Background: a small aircraft's right wing has 0.3 mm aluminium skins. This part fills its inner bay and gives the skins their shape. Datum: root leading edge, x outward, y aft, z up.

- It lies between ribs at x 20 and x 255, inside skins and glue 0.45 thick together.
- The section's corners, in per cent of chord: (78, 5.1), (46, 9.1), (22, 9.3), (7, 6), (1.7, 2.9), (-0.3, 0), (1.8, -2.8), (8, -5), (28, -6.4). The chord is 240 at the root and shrinks by 93 per metre; the leading edge sweeps 42 per metre.
- A 22 mm joiner sleeve passes at y 85, z 8, falling 1 degree outward against the wing.
- Two 5 mm power leads run at y 116 and 127, and thin leads up to y 138. All are laid before the upper skin goes on.
- The upper skin is pressed with up to 47 MPa and must not buckle.
- As light as possible. 40 a year.

The skins carry the bending; the core has to hold them apart, carry the shear between them and keep them from buckling. That suits rigid PVC foam of 150 kg/m³, routed from a slab.

Five slots, each 223 mm long and 18 mm wide, go right through, with webs of about 4 mm between them. Flat 0.3 mm aluminium over 18 mm buckles at 3.6 × 70,000 × (0.3/18)² = 70 MPa, above the 47 asked for.

Two more channels, 18 mm wide, are open only from above, with about 3.5 mm of foam left below, so the leads can be laid in before the upper skin closes them. The joiner sleeve needs a channel 23.5 mm wide. If that were open from above too, flat sheet would buckle over it at about 41 MPa, 6 below the 47 asked for. The joiner shares the bending there, but hardly any of it beside the outer rib, where it ends. So this channel is open only from below, and the core is lowered over the sleeve before the outer rib goes on. The lower skin is free over the 23.5 mm instead, but lift pulls that skin; a load downward may press it with up to 41 MPa. Above the sleeve, a round roof leaves about 2 mm of foam at the root and 4 mm at the outer rib, glued to the upper skin. Until the skins are on, this roof alone joins the nose to the rest, so the core is lifted by both parts. Per mm of width, the bare sheet has a bending stiffness of 70,000 × 0.3³ / 12 = 158 N mm; with 2 mm of foam of about 150 MPa under it, it has about 650, four times as much. The skin then buckles over the sleeve at about 4 × 41 = 164 MPa, for about 2 g of foam. This place still needs a load test.

Nose and trailing edge stay solid for bonding. Most of the underside is one flat plane, so the wing can be built on a table.

The model, in build123d:

```python
"""Right inner core.

x runs inward here, so the core lies at negative x. The origin is 20.5 below the root leading edge, in the plane of the flat underside.
x and y lie in that plane, which rises 4.8 degrees aft and 0.2 degree outward against the brief's axes; z is square to it.
"""

import math
from functools import cache
from build123d import *

BOND = 0.15
WING_FOIL = ((78, 5.1, 450), (46, 9.1, 280), (22, 9.3, 130), (7, 6, 34), (1.7, 2.9, 7), (-0.3, 0, 2.8), (1.8, -2.8, 5), (8, -5, 32), (28, -6.4, 220))
WING_PLAN = (WING_FOIL, 1072, 45, 240, 140, 0.9)
SKIN = 0.3
UNDER_SKIN = SKIN + BOND
LAP_FACET = 7  # the flat under the nose, where the upper skin laps over the lower
JOINER, DIHEDRAL = (85, 8), 1  # y and z of the joiner's axis at the root; its fall outward against the wing, in degrees
SLEEVE_D = 22
SLEEVE_PLAY = 0.75  # all round the sleeve in its channel
ROOT_RIB_T = 20
BOOM_RIB_X = (255, 279)
TIP_SPIGOT = 14
CELL_W = 18  # the upper skin takes 47 MPa at 4 g, and buckles between two webs of the core at 70
CELLS_Y = (40, 62, 87, 112, 134, 156, 178, 200)
INNER_CELLS = [(26, 249, CELLS_Y[:2] + CELLS_Y[5:])]  # from x, to x, rows
OUTER_CELLS = [(285, 395, CELLS_Y), (401, 511, CELLS_Y[:-1]), (517, 603, CELLS_Y[:2]), (609, 748, CELLS_Y[1:5]), (754, 899, CELLS_Y[1:5]), (905, 1052, CELLS_Y[1:5])]
GROOVE_W, GROOVE_FLOOR = 6, 3.5  # ways for leads and the hinge wire, open from above until the upper skin goes on
PROBE_LEAD_X = 530
AILERON = (WING_PLAN, 526, 890, 0.75, 60, 1.2, 0, 20)
CHEEK = 7.5
PUSHROD = 50
SERVO = (10, 30, 35)
SERVO_SHAFT = 7.5
COVER_HALF = 22
COVER_Y = (-44, 13)


def foil_edges(table, x, lead, chord, edge, inset=0, depth=None, rounding=1):
    """A wing section as lines and arcs, from the trailing edge over the top and back; depth is the chord that sets its thickness."""
    points = [Vector(x, lead + chord, edge), *(Vector(x, lead + u * chord / 100, v * (depth or chord) / 100) for u, v, _ in table), Vector(x, lead + chord, -edge)]
    ways = [(b - a).normalized() for a, b in zip(points, points[1:])]
    inward = [Vector(0, -way.Z, way.Y) * inset for way in ways]
    short = 2 * (inset + 0.6 - edge) / (ways[0].Z + ways[-1].Z) * (inset > edge)  # an inner outline ends before its two sides meet
    edges, last = [], points[0] + inward[0] + ways[0] * short
    for k, (_, _, radius) in enumerate(table):
        reach = radius * rounding * math.tan(math.radians(ways[k].get_angle(ways[k + 1])) / 2)
        start, end = points[k + 1] - ways[k] * reach + inward[k], points[k + 1] + ways[k + 1] * reach + inward[k + 1]
        edges += [Edge.make_line(last, start), Edge.make_tangent_arc(start, ways[k], end)]
        last = end
    return edges + [Edge.make_line(last, points[-1] + inward[-1] - ways[-1] * short)]


def closed(edges):
    return Wire([*edges, Edge.make_line(edges[-1] @ 1, edges[0] @ 0)])


def chord_at(plan, x):
    """Leading edge and chord at the station x."""
    _, span, sweep, root, tip, _ = plan
    return sweep * x / span, root + (tip - root) * x / span


def foil_at(plan, x):
    """The section at x. The trailing edge is equally thick all along, so the last corners slide aft to keep the facets behind them plane."""
    table, root, edge = list(plan[0]), plan[3], 100 * plan[5]
    for k, side in ((0, 1), (-1, -1)):
        (u, v, radius), (u0, v0, _) = table[k], table[k + side]
        ahead, behind = (v - v0) / (u - u0), (side * edge / root - v) / (100 - u)
        slide = side * edge * (1 / chord_at(plan, x)[1] - 1 / root) / (ahead - behind)
        table[k] = (u + slide, v + ahead * slide, radius)
    return table


def tucked(table, chord, depth):
    """The section with its lap facet set in by depth; the facet's corners slide along their other facets."""
    table, k = list(table), LAP_FACET
    corners = [Vector(u, v) for u, v, _ in table]
    for corner, other in ((k - 1, k - 2), (k, k + 1)):
        along = (corners[other] - corners[corner]).normalized()
        moved = corners[corner] + along * (100 * depth / chord / along.cross((corners[k] - corners[k - 1]).normalized()).length)
        table[corner] = (moved.X, moved.Y, table[corner][2])
    return table


def station(plan, x, inset=0, tuck=0):
    lead, chord = chord_at(plan, x)
    return foil_edges(tucked(foil_at(plan, x), chord, tuck), x, lead, chord, plan[5], inset)


def panel(plan, x0, x1, inset=0, tuck=0):
    """A lifting surface between two stations, as one solid."""
    return Solid.make_loft([closed(station(plan, x, inset, tuck)) for x in (x0, x1)], ruled=True)


def wing_room(x0, x1, wall=0):
    """What the wing's skins and their glue enclose."""
    return panel(WING_PLAN, x0, x1, UNDER_SKIN + wall, UNDER_SKIN)


def surface_z(plan, x, y):
    """Heights of the lower and the upper face."""
    cut = Edge.make_line((x, y, -50), (x, y, 50))
    found = [p.Z for gap, p, _ in (edge.distance_to_with_closest_points(cut) for edge in station(plan, x)) if gap < 1e-4]
    return min(found), max(found)


CUT = Mode.SUBTRACT


def point(place, *xyz):
    return (place * Pos(*xyz)).position if xyz else place.position


@cache
def hinge(control):
    """The hinge's place (x along it), its length, and the radius of the surface's nose at each end."""
    plan, x0, x1, share = control[:4]
    ends = []
    for x in (x0, x1):
        lead, chord = chord_at(plan, x)
        low, high = surface_z(plan, x, lead + share * chord)
        ends.append((Vector(x, lead + share * chord, (low + high) / 2), (high - low) / 2 - 0.35))
    (a, r0), (b, r1) = ends
    return Plane(a, x_dir=b - a, z_dir=(b - a).cross(Vector(0, 1, 0))).location, (b - a).length, r0, r1


@cache
def servo_place(control):
    """The servo's shaft, seen from the hinge; the servo lies on its cover, along the lower face."""
    place, along, seat = hinge(control)[0], control[4], control[5]
    under = []
    for y in (SERVO_SHAFT - PUSHROD - COVER_HALF, SERVO_SHAFT - PUSHROD + COVER_HALF):
        p = point(place, along, y, 0)
        under.append(surface_z(control[0], p.X, p.Y)[0] - p.Z)
    slope = (under[1] - under[0]) / (2 * COVER_HALF)
    return Pos(along, -PUSHROD, under[0] + slope * (COVER_HALF - SERVO_SHAFT) + seat + SERVO[0] / 2) * Rot(math.degrees(math.atan(slope)), 0, 0)


def cover_place(control):
    return hinge(control)[0] * servo_place(control) * Pos(0, SERVO_SHAFT, -SERVO[0] / 2) * Rot(0, 0, -90)


def skin_line(upper, x, inset):
    """A skin's section. The upper one runs from the trailing edge round the nose; the lower one starts under its lip."""
    return station(WING_PLAN, x, inset)[:2 * LAP_FACET + 1] if upper else station(WING_PLAN, x, inset, UNDER_SKIN)[2 * LAP_FACET:]


@cache
def core_place():
    """The plane of the cores' flat underside, on which they are routed and the wing is built."""
    near, far = (skin_line(False, x, UNDER_SKIN)[-1] for x in (0, WING_PLAN[1]))
    aft, start = near % 0, near @ 0
    up = (far @ 0 - start).cross(aft)
    return Plane(start - aft * (start.Y / aft.Y), x_dir=aft.cross(up), z_dir=up).location


def aileron_bay(grow=0):
    """The plan of the aileron's frame, which is let into the outer core."""
    place, _, r0, _ = hinge(AILERON)
    x0, x1 = AILERON[1] - CHEEK, AILERON[2] + CHEEK
    box = point(core_place().inverse() * cover_place(AILERON), COVER_HALF + 3, COVER_Y[1] + 5, 0)
    web = [(x, point(core_place().inverse() * place, x - AILERON[1], -r0 - 2.1, 0).Y) for x in (box.X, x1)]
    plan = Face(Wire.make_polygon([(x0, 260), (x0, box.Y), (box.X, box.Y), *web, (x1, 260)]))
    outline = plan.fillet_2d(8, plan.vertices()).outer_wire()
    return Face(outline.offset_2d(grow) if grow else outline)


def sleeve_way():
    """The channel of the joiner's sleeve: open below, with a round roof that follows the sleeve and holds the upper skin."""
    start, end = (point(core_place().inverse() * Rot(0, DIHEDRAL, 0), x, *JOINER) for x in (0, BOOM_RIB_X[1]))
    side, down = Vector(0, SLEEVE_D / 2 + SLEEVE_PLAY, 0), Vector(0, 0, -40)
    outline = closed([Edge.make_line(start - side + down, start - side), Edge.make_tangent_arc(start - side, Vector(0, 0, 1), start + side), Edge.make_line(start + side, start + side + down)])
    return Solid.extrude(Face(outline), end - start)


def core_layout(outer):
    """A core's plan, its cells (from x, to x, y) and its grooves (from, to, width)."""
    x0, x1 = (BOOM_RIB_X[1], WING_PLAN[1] - TIP_SPIGOT) if outer else (ROOT_RIB_T, BOOM_RIB_X[0])
    ends = [(x, *chord_at(WING_PLAN, x)) for x in (x0 + 2 * BOND, x1 - BOND)]
    plan = Face(Wire.make_polygon([(x, lead) for x, lead, _ in ends] + [(x, lead + chord) for x, lead, chord in ends[::-1]]))
    cells = [(a, b, y) for a, b, rows in (OUTER_CELLS if outer else INNER_CELLS) for y in rows]
    if not outer:
        return plan, cells, [(Vector(x0 - 9, y), Vector(x1 + 9, y), CELL_W) for y in CELLS_Y[3:5]]
    wire = [point(core_place().inverse() * hinge(AILERON)[0], x - AILERON[1], 0, 0) for x in (AILERON[2] + 4, x1 + 5)]
    runs = [((x0 - 5, CELLS_Y[4]), (AILERON[1], CELLS_Y[4])), ((PROBE_LEAD_X, CELLS_Y[3]), (PROBE_LEAD_X, CELLS_Y[1])), [(p.X, p.Y) for p in wire]]
    return plan.cut(aileron_bay(BOND)).face(), cells, [(Vector(a), Vector(b), GROOVE_W) for a, b in runs]


@cache
def wing_core(outer):
    # A lattice that gives the skins their shape, carries the shear and spaces the ribs; both skins are bonded to its nose and its trailing edge
    plan, cells, grooves = core_layout(outer)
    with BuildPart() as part:
        extrude(Pos(0, 0, -1) * plan, 45, dir=(0, 0, 1))
        add(core_place().inverse() * wing_room(0, WING_PLAN[1]), mode=Mode.INTERSECT)
        with BuildSketch(Plane.XY.offset(-1)):
            for a, b, y in cells:
                with Locations(((a + b) / 2, y)):
                    SlotOverall(b - a, CELL_W)
        with BuildSketch(Plane.XY.offset(GROOVE_FLOOR)):
            for a, b, width in grooves:
                SlotCenterPoint((a + b) / 2, b, width)
        extrude(amount=45, mode=CUT)
        if not outer:
            add(sleeve_way(), mode=CUT)
    return part.part


piece = wing_core(False)

with BuildPart() as part:
    add(piece)
    mirror(about=Plane.YZ, mode=Mode.REPLACE)

result = part.part
```
